This deck ties together the six arms of a spraying drone and carries its flight electronics; 200 are needed a year. Measured from its centre, each arm, every 60°, offers four M5 threads 137 and 180 mm out, 34 mm either side of its line, and at peak thrust pushes inward with 2.5 kN in the deck's plane. Leads rise through 12 mm grommets 108 mm out on each arm's line, at 113 mm on bearing 90° and at 90 mm on bearing 210°, counted from arm 1. A 3 mm key must reach leg screws below at x = ±99 ±17, y = ±74 ±8 mm. The arms' plugs lie underneath, 36 to 83 mm out. Midway between arms, the cover's lugs must pass from 152 mm outward; along the arms, the cover leaves 200 mm of reach and 82 mm of width. A rubber collar round each arm begins 197 mm out and stands as high as this deck.

The arms load this part in its own plane, so a flat sheet does the job. I choose 2 mm 7075-T6, laser-cut, which needs no tooling for 200 a year.

The outline is a hexagon with a tab along each arm. Its flats are 147 mm from the centre, 5 mm inside the passing lugs. The tabs are 81 mm wide and reach 194 mm, inside the cover and 3 mm short of the arms' collars.

Six windows over the plugs save mass. The narrowest web between them is 27 mm. Even if one web took an arm's whole push, 2,500 N / (27 x 2) would be about 46 MPa. Buckling comes sooner than that stress does harm. All six pushes together load the circle of the inner screws with 6 x 2,500 / (2π x 137) = 17 N/mm. A solid 2 mm disc of that radius buckles at about 42 N/mm if its rim is clamped, but at 12 N/mm if it is only hinged. The arms grip about half the rim, so this deck lies somewhere between, and the windows take a little more. Before the series is cut, one frame must bear all six pushes at once without the deck bowing. If it bows, 3 mm sheet lifts even the lower figure to 40 N/mm. A 28 x 50 mm window in each tab lies between the two screw rows, where the arm itself also carries load. The screw holes are 5.5 mm, and 5 mm holes let the key through to the leg screws.

The part in build123d (millimetres):

```python
"""Upper plate."""

import math
from build123d import *

ARMS = 6
M5_CLEAR = 5.5
PLATE_T = 2
UPPER_FLAT = 147
KEY_HOLE_D = 5
TAB_R, TAB_W = 194, 81
ROOT_SCREW_R, ROOT_SCREW_Y = (137, 180), 34
PLATE_WINDOW_R, PLATE_WINDOW, TAB_WINDOW = 70, (48, 30), (28, 50)  # each arm covers the window in its tab
SIGNAL_HOLE_R, WIRE_HOLE_D = 108, 12
DECK_HOLES = [(113, 90), (90, 210)]  # radius and bearing of the ways up to the avionics
HOOP_X = 99
SOCKET_Y = 74
SOCKET_SCREWS = [(x, y) for x in (-17, 17) for y in (-8, 8)]


def polar(radius, degrees):
    return radius * math.cos(math.radians(degrees)), radius * math.sin(math.radians(degrees))


def bolt_circle(diameter, count, start=0):
    return [polar(diameter / 2, start + 360 * k / count) for k in range(count)]


ROOT_SCREWS = [(r, side * ROOT_SCREW_Y) for r in ROOT_SCREW_R for side in (-1, 1)]
ROOT_HOLES = [tuple(Vector(r, y).rotate(Axis.Z, 60 * k))[:2] for k in range(ARMS) for r, y in ROOT_SCREWS]
SOCKET_SPOTS = [(sx * HOOP_X, sy * SOCKET_Y) for sx in (1, -1) for sy in (sx, -sx)]
SOCKET_HOLES = [(x + u, y + v) for x, y in SOCKET_SPOTS for u, v in SOCKET_SCREWS]
LEAD_HOLES = bolt_circle(2 * SIGNAL_HOLE_R, ARMS) + [polar(*hole) for hole in DECK_HOLES]


def star(flat, corner):
    """A centre plate's blank: a hexagon with a tab along each arm, lightened between each arm's two screw rows."""
    with BuildSketch() as sketch:
        RegularPolygon(flat, ARMS, major_radius=False)
        with PolarLocations(TAB_R / 2, ARMS):
            Rectangle(TAB_R, TAB_W)
        fillet(sketch.vertices(), corner)
        with PolarLocations(sum(ROOT_SCREW_R) / 2, ARMS):
            RectangleRounded(*TAB_WINDOW, 8, mode=Mode.SUBTRACT)
    return sketch.sketch


with BuildPart() as plate:
    extrude(star(UPPER_FLAT, 8), PLATE_T)
    with BuildSketch():
        with Locations(ROOT_HOLES):
            Circle(M5_CLEAR / 2)
        with PolarLocations(PLATE_WINDOW_R, ARMS):
            RectangleRounded(*PLATE_WINDOW, 10)
        with Locations(LEAD_HOLES):
            Circle(WIRE_HOLE_D / 2)
        with Locations(SOCKET_HOLES):  # a key reaches the leg sockets' screws through these
            Circle(KEY_HOLE_D / 2)
    extrude(amount=PLATE_T, mode=Mode.SUBTRACT)

result = plate.part
```
